A tabletop robot arm turns on a hollow reducer hung in its base. This part closes the base and carries the reducer. Heights are from the base's top face, angles from the front.

- Base: bore 134 mm, outside 166; eight M5 threads on a 151 circle from 0°; a 4 mm dowel at 22.5° on that circle, 5 proud.
- Reducer, from below: flange 90 across, top face at 0, eight M4 screws on an 81 circle from 22.5°, reaching 8 up. Its turning output, 70 across, passes upwards.
- Turret above: turns, 140 across, underside at 15.
- Loose stop block on radius 56: 15.7 wide, 32° long, underside at 4.5, sliding ±93° about the rear. Beyond each end lies a cushion 42° long, 13 wide, 10 high, with a 19 mm round head centred ±151° from the rear. Stop force 3 kN.
- Zeroing pin: 4 mm, at 0°, radius 58, 6 deep.
- Dry indoor use; 1,500 a year.

Almost every interface is round and shares one axis, so I turn the part from 6061-T6 and mill the rest. It is 14 mm high above the base, which leaves 1 mm under the turret.

A ring 3 mm deep on the underside does three jobs. Its outside, 133.8 mm, enters the base; its inside, 90 mm, centres the reducer's flange; and it thickens the metal under the stop groove from 4.5 to 7.5 mm. The 72 mm centre hole clears the output by 1 mm all round.

The groove is 16 mm wide and 9.5 deep, and ends in two 19 mm round pockets. The cushion heads sit in these and cannot creep. At 3 kN a pocket sees 3000 / (19 × 9.5) = 17 MPa. The solid metal between the pockets takes the zeroing hole.

The M5 heads sit in counterbores, on 4 mm of metal. The M4 threads go right through. The outer edge slopes down from the turret to the rim. Only this edge is painted: paint in the 90 mm bore would keep the reducer's flange out, and the seats, groove, pin holes and threads stay bare too.

The model, in build123d:

```python
"""Drum cap. Closes the drum of the base and carries the J1 reducer under it; the J1 dog (the loose stop block) and its cushions lie in its top.

z counts from the underside of the base's foot, so the base's top face lies at DRUM_TOP, 132; x points to the front.
"""

from collections import namedtuple
from build123d import *

LEAD = 0.5  # lead-in chamfers
BREAK = 0.3  # on cut edges that a hand meets; the milled ones are drawn square
SLIDING = 0.02
ORIGIN_PIN, ORIGIN_DEPTH = 4, 6  # an axis is zeroed with a pin through two holes H7 that line up across it
PITCH = {2.5: 0.45, 3: 0.5, 4: 0.7, 5: 0.8, 6: 1.0, 8: 1.25}
CLEARANCE = {2.5: 2.9, 3: 3.4, 4: 4.5, 5: 5.5, 6: 6.6, 8: 9}
COUNTERBORE = {3: 6.5, 4: 7.8, 5: 9.5, 6: 11, 8: 14.5}
UP = (0, 0, 1)
FRONT = (1, 0, 0)
LEFT = (0, 1, 0)
FLIP = Rot(180, 0, 0)


def seat(x, y, z, way=UP):
    """A place on a face; its z points out of the metal."""
    return Location(Plane((x, y, z), x_dir=LEFT if way[0] else FRONT, z_dir=way))


def ring(centre, circle, count, start=None):
    start = 180 / count if start is None else start
    return [centre * Rot(0, 0, start + 360 * k / count) * Pos(circle / 2, 0, 0) for k in range(count)]


def lifted(seats, height):
    return [s * Pos(0, 0, height) for s in seats]


Hollow = namedtuple("Hollow", "flange circle screw screws output face out_circle out_screws cover shaft bore collar")
HOLLOW_20 = Hollow(90, 81, 4, 8, 70, 18, 58, 8, 64, 30, 23, 39)
J1_STOP, J1_TRACK, J1_GROOVE, J1_GROOVE_R = 242, 56, 16, 3.5
J1_DOG_SUNK = 9.5
J1_DOG_ARC = 32
J1_LAND_ARC = 30
CUSHION_HEAD = 19
CUSHION_ARC = 42
J1_SWING = J1_STOP - 180 + (J1_LAND_ARC + J1_DOG_ARC) / 2
J1_GROOVE_END = J1_SWING + J1_DOG_ARC / 2 + CUSHION_ARC
BAND_R = 83
DRUM_TOP = 132
MOUTH_R = 67
CAP_TOP = 146
CAP_SEATS = ring(seat(0, 0, DRUM_TOP), 151, 8, 0)
CAP_PIN, J1_ORIGIN = Rot(0, 0, 22.5) * CAP_SEATS[0], seat(58, 0, CAP_TOP)
J1_UNIT = seat(0, 0, DRUM_TOP)
J1_DOG_FLOOR = Pos(0, 0, CAP_TOP - J1_DOG_SUNK) * Rot(0, 0, 180)
CUSHION_SEATS = [J1_DOG_FLOOR * Rot(0, 0, s * J1_GROOVE_END) * Pos(J1_TRACK, 0, 0) for s in (-1, 1)]
TURRET_R = 70


def turned(*profile):
    """A profile of points (radius, z) revolved about z."""
    with BuildPart() as part:
        with BuildSketch(Plane.XZ):
            with BuildLine():
                Polyline(*profile, close=True)
            make_face()
        revolve(axis=Axis.Z)
    return part.part


def rod(at, diameter, start, end):
    return Solid.make_cylinder(diameter / 2, end - start, Plane(at * Pos(0, 0, start)))


def cut(*shapes):
    add(list(shapes), mode=Mode.SUBTRACT)


def drill(seats, diameter, depth, above=0.0):
    cut(*[rod(s, diameter, -depth, above) for s in seats])


def tap(seats, size, depth, blind=True, above=0.0):
    """Threads at their major diameter; a blind one is drilled three pitches deeper."""
    core, end = (size - PITCH[size]) / 2, depth + 3 * PITCH[size]
    pilot = [(core, -depth), (core, -end), (0, -end)] if blind else [(0, -depth)]
    hole = turned((0, above), (size / 2, above), (size / 2, -depth), *pilot)
    cut(*[s * hole for s in seats])


def counterbore(seats, size, grip, above):
    """Holes for cap screws whose heads bear on the seats."""
    r, head = CLEARANCE[size] / 2, COUNTERBORE[size] / 2
    hole = turned((0, above), (head, above), (head, 0), (r, 0), (r, -grip), (0, -grip))
    cut(*[s * hole for s in seats])


def spot_face(at, face, height):
    cut(Solid.extrude(at * face, Plane(at).z_dir * height))


def flange_seats(at, unit):
    return ring(at, unit.circle, unit.screws)


def track_sector(width, start, end, corner=J1_GROOVE_R):
    """A stretch of the J1 dog's track between two angles."""
    inner, outer = [[Vector(J1_TRACK + s * width / 2, 0).rotate(Axis.Z, a) for a in (start, (start + end) / 2, end)] for s in (-1, 1)]
    with BuildSketch() as sector:
        with BuildLine():
            ThreePointArc(*outer)
            Line(outer[2], inner[2])
            ThreePointArc(*inner[::-1])
            Line(inner[0], outer[0])
        make_face()
        fillet(sector.vertices(), corner)
    return sector.sketch.face()


def cap_groove():
    return track_sector(J1_GROOVE, -J1_GROOVE_END, J1_GROOVE_END)


spigot, flange, z = MOUTH_R - 0.1, HOLLOW_20.flange / 2, DRUM_TOP
with BuildPart() as part:
    add(turned((36, z), (flange, z), (flange, z - 3 + LEAD), (flange + LEAD, z - 3), (spigot - LEAD, z - 3), (spigot, z - 3 + LEAD),
               (spigot, z), (BAND_R - BREAK, z), (BAND_R, z + BREAK), (BAND_R, z + 3), (BAND_R - 3, z + 8), (TURRET_R + 1, CAP_TOP), (36, CAP_TOP)))
    spot_face(J1_DOG_FLOOR, cap_groove(), J1_DOG_SUNK)
    drill(CUSHION_SEATS, CUSHION_HEAD, 0, J1_DOG_SUNK)
    drill([J1_ORIGIN], ORIGIN_PIN, ORIGIN_DEPTH)
    drill([CAP_PIN * FLIP], 4 + SLIDING, 6)
    counterbore(lifted(CAP_SEATS, 4), 5, 4, 12)
    tap(flange_seats(J1_UNIT * FLIP, HOLLOW_20), 4, CAP_TOP - z, blind=False)

result = part.part
```
